Design the floor of a spraying drone's body. It ties four arm-and-leg joints together and carries the tank. Datum: body centre, nose to −y; positions repeat in all four quarters unless signed.

- Arm blocks above, M4 from below: (60.1, 179.9), (93.9, 213.9), (121.4, 174.6).
- Leg sockets below, M4: x 77.9 and 109.9, y 154.5 and 189.5.
- Arms leave square to corner faces through (113, 198), 35° from x.
- Tank posts, M4: (113, 72), (113, 106). Deck posts, M4: (±93, 0).
- Circuit board, M3: (54, 60).
- Hose grommets, 10 mm holes: (±117, 59), (±117, −51). Lead grommet, 20 mm hole: (96, −23).
- Wall tabs, 16 × 2 mm and 2.8 mm long: (60, 220.5), (128.5, 45), (128.5, 135).

The tank pulls with 260 N at full thrust. Spray gets in. We need 150 a year and cannot make carbon laminate.

The plate is flat and full of holes, and a live circuit board stands over it. Phenolic laminate suits this: it insulates, stands moisture and is routed from sheet without tooling.

I take 3 mm, so the 2.8 mm wall tabs end inside the plate. The outline is 264 × 448 mm with its corners cut square to the arms and rounded to 10 mm. The tab slots are 2.3 mm wide, which leaves 0.3 mm for adhesive, and 2.35 mm of plate remains outside them.

The leg sockets' screws pass through 4.5 mm holes into the arm blocks. The plate is therefore clamped between metal parts at each corner, and the legs' push on landing goes straight into the blocks. The tank hangs between the corners, so its load does bend the plate, in flight and on landing. The eight tank posts share 260 N, about 33 N each. Taken to the nearest socket screws, at y 154.5, two posts give 33 × (48.5 + 82.5) = 4,300 N·mm. On a strip only 50 mm wide that is 4,300 / (50 × 3² / 6) = 57 MPa, against some 100 MPa for phenolic laminate, and the glued side walls relieve it. Eight more 4.5 mm holes, near the ends and sides, drain what gets in.

The model, in build123d:

```python
"""Lower plate."""

from math import cos, dist, radians, sin
from build123d import *

CLEAR = {3: 3.4, 4: 4.5}
ARM_Z = 387
BODY_W, BODY_L, BODY_H, BODY_R = 264, 448, 56, 10
PLATE_T, PANEL_T, PANEL_INSET = 3, 2, 3.5
BELLY_Z = ARM_Z - BODY_H / 2
END_TABS, SIDE_TABS = (-60, 60), (-135, -45, 45, 135)
TAB_W = 16
TAB_PLAY = 0.3
DECK_POST_X = 93  # two posts keep the upper plate from buckling at full thrust
DRAINS = [(30, 208), (118, 140)]  # in each quarter of the lower plate
ROOT_X = 113
ROOT_Y = 198
ARM_ANGLE = 35
BLOCK_SCREW = (-6.5, 24)
TRACK = 404
LEG_Y = 172
SPLAY = 17.5
FOOT_D = 32
SKID_Z = FOOT_D / 2
LEG_SPAN = (BELLY_Z - SKID_Z) / cos(radians(SPLAY))  # from the skid's axis to the lower plate
LEG_TOP_X = TRACK / 2 - LEG_SPAN * sin(radians(SPLAY))
SHOE_SCREWS = [(x, y) for x in (-16, 16) for y in (-17.5, 17.5)]
HANGER_X = 113
HANGER_Y = (-106, -72, 72, 106)
RISER_X = 117
RISER_Y = 4
BRANCH_REACH = 55
LEAD_HOLE_X, LEAD_HOLE_Y = 96, -23
BIG_GROMMET = (20, 14, 25)
HOSE_GROMMET = (10, 6, 14)
BOARD_HOLES = [(x, y) for x in (-54, 54) for y in (-60, 60)]
SIDES = (1, -1)
CORNERS = ((1, -1), (1, 1), (-1, 1), (-1, -1))
HEADINGS = (-ARM_ANGLE, ARM_ANGLE, 180 - ARM_ANGLE, 180 + ARM_ANGLE)
ROOTS = [Pos(sx * ROOT_X, sy * ROOT_Y) * Rot(0, 0, a) for (sx, sy), a in zip(CORNERS, HEADINGS)]
SHOES = [Pos(sx * LEG_TOP_X, sy * LEG_Y) * Rot(0, 0, 90 - 90 * sx) for sx, sy in CORNERS]


def polar(r, angle):
    return r * cos(radians(angle)), r * sin(radians(angle))


def point(place, x=0, y=0, z=0):
    """Where a point of a placed piece lies."""
    return tuple((place * Pos(x, y, z)).position)


BLOCK_REAR_SCREW, *BLOCK_FOOT_SCREWS = sorted(point(ROOTS[0].inverse() * SHOES[0], *p)[:2] for p in SHOE_SCREWS)
BLOCK_COLUMNS = [(x, s * y) for x, y in (BLOCK_SCREW, BLOCK_REAR_SCREW) for s in SIDES]
BLOCK_HOLES = [point(root, *p)[:2] for root in ROOTS for p in BLOCK_COLUMNS]
SHOE_HOLES = [point(shoe, *p)[:2] for shoe in SHOES for p in SHOE_SCREWS]
BELLY_HOLES = [p for p in BLOCK_HOLES if all(dist(p, q) > 1 for q in SHOE_HOLES)]
HANGER_HOLES = [(s * HANGER_X, y) for s in SIDES for y in HANGER_Y]
HOSE_HOLES = [(sx * RISER_X, RISER_Y + sy * BRANCH_REACH) for sx, sy in CORNERS]
DECK_POSTS = [(s * DECK_POST_X, 0) for s in SIDES]


def octagon(side, front, rear, front_cut, rear_cut, radius, z=0):
    """The body's plan. The cuts are the distances of the corner faces from the middle, along the arms."""
    nx, ny = polar(1, ARM_ANGLE)
    right = [((front_cut - front * ny) / nx, -front), (side, -(front_cut - side * nx) / ny), (side, (rear_cut - side * nx) / ny), ((rear_cut - rear * ny) / nx, rear)]
    with BuildSketch(Plane.XY.offset(z)) as plan:
        Polygon(*right, *[(-x, y) for x, y in reversed(right)], align=None)
        fillet(plan.vertices(), radius)
    return plan.sketch


def along_arm(x, y):
    return x * cos(radians(ARM_ANGLE)) + abs(y) * sin(radians(ARM_ANGLE))


BODY_PLAN = (BODY_W / 2, BODY_L / 2, BODY_L / 2, along_arm(ROOT_X, ROOT_Y), along_arm(ROOT_X, ROOT_Y))


def body_plate():
    """The outline and the slots for the wall tabs."""
    with BuildPart() as plate:
        extrude(octagon(*BODY_PLAN, BODY_R), PLATE_T)
        with BuildSketch():
            with Locations([(x, s * (BODY_L / 2 - PANEL_INSET)) for x in END_TABS for s in SIDES]):
                SlotCenterToCenter(TAB_W, PANEL_T + TAB_PLAY)
            with Locations([(s * (BODY_W / 2 - PANEL_INSET), y) for y in SIDE_TABS for s in SIDES]):
                SlotCenterToCenter(TAB_W, PANEL_T + TAB_PLAY, rotation=90)
        extrude(amount=PLATE_T, mode=Mode.SUBTRACT)
    return plate.part


with BuildPart() as plate:
    add(body_plate())
    with Locations(BELLY_HOLES + SHOE_HOLES + HANGER_HOLES + DECK_POSTS + [(sx * x, sy * y) for x, y in DRAINS for sx, sy in CORNERS]):
        Hole(CLEAR[4] / 2)
    with Locations(BOARD_HOLES):
        Hole(CLEAR[3] / 2)
    with Locations(HOSE_HOLES):
        Hole(HOSE_GROMMET[0] / 2)
    with Locations((LEAD_HOLE_X, LEAD_HOLE_Y)):
        Hole(BIG_GROMMET[0] / 2)

result = plate.part
```
